- Guards five cables where they pass through the hollow reducer that rolls a robot's forearm.
- Datum: the reducer's output face, z toward the forearm.
- Behind it, the reducer's input and its pulley have a Ø36 bore, run from z −0.5 to z −78 and spin at up to 2,500 rpm. The input's front end is Ø44. The pulley's six screw heads stand out to z −82, outside Ø38. A motor plate slides past at z −89.
- The output face is flat from Ø45 outward.
- The forearm's web, 12 mm thick, is bolted to that face. It has a Ø56 hole, with a Ø59 recess 3 mm deep toward the reducer.
- The sleeve turns with the forearm, ±180°, and must not touch the input.
- The cables are up to 5 mm thick; their 13 × 10 mm plugs pass one at a time.
- 400 a year.

Cables must never touch the spinning bore, so the sleeve runs its whole length: from the front of the web to z −85, which is 7 mm past the pulley, 3 mm past its screw heads and 4 mm short of the motor plate.

Its tube is Ø32, 2 mm clear of the bore all round. With 3.5 mm walls the inside is Ø25. A plug measures 16.4 mm across its corners and passes beside cables already laid.

No screws are needed. A rim of Ø58.7, 2.8 mm thick, is trapped between the reducer's face and the web's recess, and a Ø55.8 head fills the web's hole. The rim clears the input's front end by 0.5 mm. With the usual ±0.1 mm on rim and recess, a 3 mm rim could keep the web up to 0.2 mm off the reducer's face; one of 2.8 mm never does. Its play, 0.4 mm at most, lets the tube's far end swing by less than 1 mm of the 2 mm that it has.

Acetal is smooth against moving cable and turns cleanly from bar. Both mouths are chamfered, the forearm's end more, since the cables bend there.

The part in build123d (millimetres):

```python
"""Roll sleeve."""

from build123d import *

X = Vector(1, 0, 0)
Y = Vector(0, 1, 0)
LEAD = 0.8  # chamfer that leads the head into the web's hole


def seat(point, way, across=None):
    """A place at point whose z looks along way."""
    return Plane(point, x_dir=across or (Y if abs(way.X) > 0.9 else X), z_dir=way).location


def machine(cuts):
    """Takes these features out of the part that is being built."""
    for cut in cuts:
        room = cut.room()
        add([room.moved(seat(p, cut.way, cut.along)) for p in cut.spots], mode=Mode.SUBTRACT)


def contour(corners):
    """The half section of a turned piece as points (radius, z), from corners (diameter, z) or (diameter, z, chamfer)."""
    points, plain = [], [Vector(c[0] / 2, c[1]) for c in corners]
    for k, corner in enumerate(corners):
        near = (plain[k - 1], plain[(k + 1) % len(plain)])
        points += [plain[k] + (n - plain[k]).normalized() * corner[2] for n in near] if len(corner) > 2 else [plain[k]]
    return [(p.X, p.Y) for p in points]


SW4_X = 226
SW4_OUTPUT = 25
TUBE_WEB = 12
SLEEVE_HEAD_D = 56
SLEEVE_RIM_D = 59
SLEEVE_RIM = 3
SLEEVE_END = 166
SLEEVE_Z = SLEEVE_END - SW4_X - SW4_OUTPUT
ROLL_SLEEVE = [(25, SLEEVE_Z, 1), (32, SLEEVE_Z, 0.5), (32, 0), (SLEEVE_RIM_D - 0.3, 0), (SLEEVE_RIM_D - 0.3, SLEEVE_RIM - 0.2), (SLEEVE_HEAD_D - 0.2, SLEEVE_RIM - 0.2), (SLEEVE_HEAD_D - 0.2, TUBE_WEB, LEAD), (25, TUBE_WEB, 2)]  # its rim lies between reducer 4 and the forearm, thinner than its recess so that these two meet
corners = ROLL_SLEEVE
cuts = ()

with BuildPart() as piece:
    with BuildSketch(Plane.XZ):
        add(Face(Wire.make_polygon(contour(corners))))
    revolve(axis=Axis.Z)
    machine(cuts)

result = piece.part
```
